A spring case rocks between two iron cheeks on a robot's head, on one pin from each side. Measure inward from a cheek's outer face.

- Cheek: a 50 mm bore, 45 mm long. The outer face is flat and about 116 mm across, with metal for threads.
- Case: its boss begins at 52 mm and holds a plain composite bush, 40 mm bore and 20 mm long. The pins also keep the case from sliding sideways.
- Springs move inside the case, so nothing may reach beyond 74 mm.
- The case is lifted in first; each pin follows from outside and must come out again.
- The springs pull with 32 kN, shared by two pins, while the case rocks through about 30° at each stroke of the arm.
- Dusty hall, no regular greasing. Two a robot, 800 a year.

Each pin takes 16 kN. On a journal 40 mm across and 20 long that is 20 MPa, which suits a composite bush in slow rocking. Bending is mild: 16 kN × 10 mm at the journal's root gives about 25 MPa. Wear is the real concern, so the pin is 42CrMo4 with the journal induction-hardened and ground to 39.95 mm.

The pin steps up outward so that it enters from outside. Behind the journal comes a 49.97 mm seat for the cheek's bore, then a flange 110 mm across and 12 thick with four 9 mm holes for M8 screws on an 84 mm circle. Seat and journal are ground together, so they share one axis.

The seat ends at 51.8 mm, 0.2 mm short of the case's boss. That shoulder, one on each side, keeps the case from wandering. The journal ends at 71.8 mm, clear of the springs.

The pin needs help to come out again: its flange is smaller than the face it lies on, so no tool gets behind it, and a 45 mm long fit with 0.03 mm of play can rust tight. So the flange has two M8 threads right through, opposite each other on the 84 mm circle and midway between the screw holes. Once the springs' pull is off the pins, two of the flange's own screws, 25 mm long and threaded to within 4 mm of the head, go in there and jack it at least 9 mm off the cheek, which makes room for a tool behind it.

CAD program (CadQuery, mm):

```python
"""Trunnion pin. z = 0 is the flange's underside, which lies on the cheek's outer face; inward is -Z."""

import cadquery as cq

SLIP = 0.05
CLOSE_SLIP = 0.03
CLEARANCE = {8: 9}
CHAMFER = 0.5

BUSH = (40, 44, 20)
CHEEK_GAP, CHEEK_WALL, TRUNNION_SEAT = 270, 37, 50
TRUNNION_BOSS_HEIGHT = 8
CASE_ROOM_R = 106
BOSS_Y = CASE_ROOM_R + 2 + BUSH[2]  # the trunnions' bushes and pins end outside the room
TRUNNION_SHOULDER = BOSS_Y - (CHEEK_GAP / 2 + CHEEK_WALL + TRUNNION_BOSS_HEIGHT) + 0.2

flange = cq.Workplane("XY").circle(110 / 2).extrude(12).edges("%CIRCLE").chamfer(CHAMFER)
seat = (
    cq.Workplane("XY")
    .circle((TRUNNION_SEAT - CLOSE_SLIP) / 2)
    .extrude(TRUNNION_SHOULDER)
    .faces("<Z")
    .edges()
    .chamfer(CHAMFER)
)
journal = (
    cq.Workplane("XY", origin=(0, 0, TRUNNION_SHOULDER))
    .circle((BUSH[0] - SLIP) / 2)
    .extrude(-BUSH[2])
    .faces("<Z")
    .edges()
    .chamfer(CHAMFER)
)

TRUNNION_PIN = flange.union(seat).union(journal)
TRUNNION_HOLES = (
    cq.Workplane("XY").polarArray(42, 45, 360, 4).circle(CLEARANCE[8] / 2).extrude(12)
)
TRUNNION_JACKS = (
    cq.Workplane("XY").pushPoints([(42, 0), (-42, 0)]).circle(8 / 2).extrude(12)
)  # screws in these push the pin off the cheek

result = TRUNNION_PIN.cut(TRUNNION_HOLES).cut(TRUNNION_JACKS)
```
